This is the front half of a tube holder: it carries a rotor and two spring contacts, and stops a G13 tube endwise. From the tube's axis and the front: the rotor has a 15.4 mm front disc that starts at depth 0.1, an 18 mm collar from depth 1.0 to 1.8, and a 13 mm hub. Pins 2.4 mm thick come down to it from above. Each contact is 0.5 mm strip, 7.2 wide; its flat tag lies 21.8 mm below the axis, from 10.3 to 16.8 mm out, and its arm rises from 9.1 mm out. A back plate closes the holder at depth 9.4 with one 2.2 mm tapping screw, 14 mm below the axis. The housing around it is an arch 39.3 mm wide inside, its top 25.4 mm above the axis; the floor is 32.5 below. Leads pass underneath, hidden up to 24.5 mm below the axis. The tube may pull with 50 N, away from the floor, and its UV-C falls on the front. 40,000 a year.

Everything that holds the rotor and contacts points backward, so the piece moulds with a plain two-part tool. It is white, flame-retardant PVDF, in a moulding grade that its maker rates for UV-C at 254 nm. UV-stabilised PC would not do: such grades are stabilised against sunlight, and under the tube's 254 nm the front, with its 0.9 mm lip, would yellow, craze and turn brittle. PVDF shrinks by 2 to 3% in the mould, against about 0.6% for PC, so the tool is cut for it: one cut for PC would leave the bore some 0.3 mm too small and take up the rotor's play.

The front is 1.8 mm thick. Its 15.7 mm bore gives the rotor 0.3 mm of running play, and an 18.3 mm recess behind leaves a 0.9 mm lip that keeps the collar in. A 3 mm slot leads the pins in from above, between two ribs. Even if the bore alone takes the 50 N pull, less the slot's width, it bears 50 / (12.4 x 0.8) = 5.0 MPa, a tenth of the 50 MPa or so at which PVDF yields.

Posts 1.4 mm thick, thinner than the front, bear on each contact's tag from above, below and the outer end, and another stands behind its heel. The contacts drop in from the back without fasteners. A 5 mm boss takes the screw. At the foot, a notch 32 mm wide lets the leads through and leaves two legs. The gate is on a side edge close to the housing, so it must be trimmed flush.

CAD program (CadQuery, mm):

```python
"""Holder face, in white flame-retardant PVDF rated for UV-C at 254 nm. Sizes are as moulded: the tool allows for shrinkage."""

from math import cos, radians, sin, tan
import cadquery as cq

PIN_D = 2.4
PIN_PITCH = 12.7
AXIS_Z = 33.5
T = 0.5
BODY_W, BODY_H = 44, 8
FLOOR_Z = 2 * T
CROWN_Z = 61.5
WALL = 2
DRAFT = 0.6
lean = tan(radians(DRAFT))
ARCH_Z = CROWN_Z - BODY_W / 2
SLOT_W = 3
PLAY = 0.3
FACE_T = 1.8
ROOM = 7.6
RIB = 1.4
BACK_AT = FACE_T + ROOM
HOLDER_R = BODY_W / 2 - WALL - (ARCH_Z - BODY_H) * lean - 0.2
HOLDER_Z, STAND_Z = ARCH_Z - PLAY, FLOOR_Z + PLAY  # the middle of its arch, and its foot
BORE_D = 15.7
COLLAR_D = 18
COLLAR_T = 0.8
RUN = 0.3
BOSS_Y, BOSS_D, BOSS_SCREW = -14, 5, 2.2
WIRE_WAY_W, WIRE_WAY_Z = 32, 8.7
CONTACT_T = 0.5
CONTACT_R = 1
TAG = 6.5
ARM = 18.5
FLANK = 1.2
ARM_ANGLE = 6
FLANK_ANGLE = 25
arm, flank, turn = radians(ARM_ANGLE), radians(FLANK_ANGLE), CONTACT_R + CONTACT_T / 2
at_root, at_crest = turn * tan(radians(90 - ARM_ANGLE) / 2), turn * tan((arm + flank) / 2)
to_hollow, to_root = at_crest + FLANK + turn * tan(flank), at_root + ARM + at_crest
ROOT_X = PIN_PITCH / 2 + (PIN_D + CONTACT_T) / 2 / cos(flank) - to_hollow * sin(flank) + to_root * sin(arm)
TAG_Y = -to_hollow * cos(flank) - to_root * cos(arm)
TAG_END = ROOT_X + at_root + TAG


def arch(bottom):
    """The outline that fits inside a housing, down to a height above the back of the fixture."""
    middle = HOLDER_Z - AXIS_Z
    return (
        cq.Workplane("XY")
        .moveTo(-HOLDER_R, middle)
        .threePointArc((0, middle + HOLDER_R), (HOLDER_R, middle))
        .lineTo(HOLDER_R, bottom - AXIS_Z)
        .lineTo(-HOLDER_R, bottom - AXIS_Z)
        .close()
    )


gap, top = CONTACT_T / 2, HOLDER_Z - AXIS_Z + HOLDER_R - 0.3

wire_way = cq.Workplane("XY").moveTo(0, WIRE_WAY_Z / 2 - AXIS_Z).rect(WIRE_WAY_W, WIRE_WAY_Z).extrude(FACE_T)
bore = cq.Workplane("XY").circle(BORE_D / 2).extrude(FACE_T)
slot = cq.Workplane("XY").moveTo(0, CROWN_Z / 2).rect(SLOT_W, CROWN_Z).extrude(FACE_T)  # for G13 pins
face = arch(STAND_Z).extrude(FACE_T).cut(wire_way).cut(bore).cut(slot)

ribs = (
    cq.Workplane("XY", origin=(0, 0, FACE_T))
    # a wall of the pins' way in
    .moveTo(SLOT_W / 2, COLLAR_D / 2 + RUN)
    .rect(RIB, top - COLLAR_D / 2 - RUN, centered=False)
    # the contact's tag bears up on this post
    .moveTo(TAG_END - TAG, TAG_Y + gap)
    .rect(RIB, 5, centered=False)
    # keeps its heel in place
    .moveTo(ROOT_X - gap - PLAY - RIB / 2, TAG_Y)
    .rect(RIB, 3)
    .extrude(ROOM, taper=DRAFT)
)
# the contact's tag bears down and outward on this one
post = (
    cq.Workplane("XY", origin=(TAG_END, TAG_Y - gap, FACE_T))
    .polyline([(-RIB, 0), (-RIB, -RIB), (0, -RIB), (0, -4), (RIB, -4), (RIB, 2), (0, 2), (0, 0)])
    .close()
    .extrude(ROOM, taper=DRAFT)
)
boss = cq.Workplane("XY", origin=(0, BOSS_Y, FACE_T)).circle(BOSS_D / 2).extrude(ROOM, taper=DRAFT)
face = (
    face.union(ribs)
    .union(ribs.mirror("YZ"))
    .union(post)
    .union(post.mirror("YZ"))
    .union(boss)
)

collar = cq.Workplane("XY", origin=(0, 0, FACE_T)).circle((COLLAR_D + RUN) / 2).extrude(-(COLLAR_T + 0.1))
screw = cq.Workplane("XY", origin=(0, BOSS_Y, BACK_AT)).circle(0.8 * BOSS_SCREW / 2).extrude(-ROOM)

result = face.cut(collar).cut(screw)
```
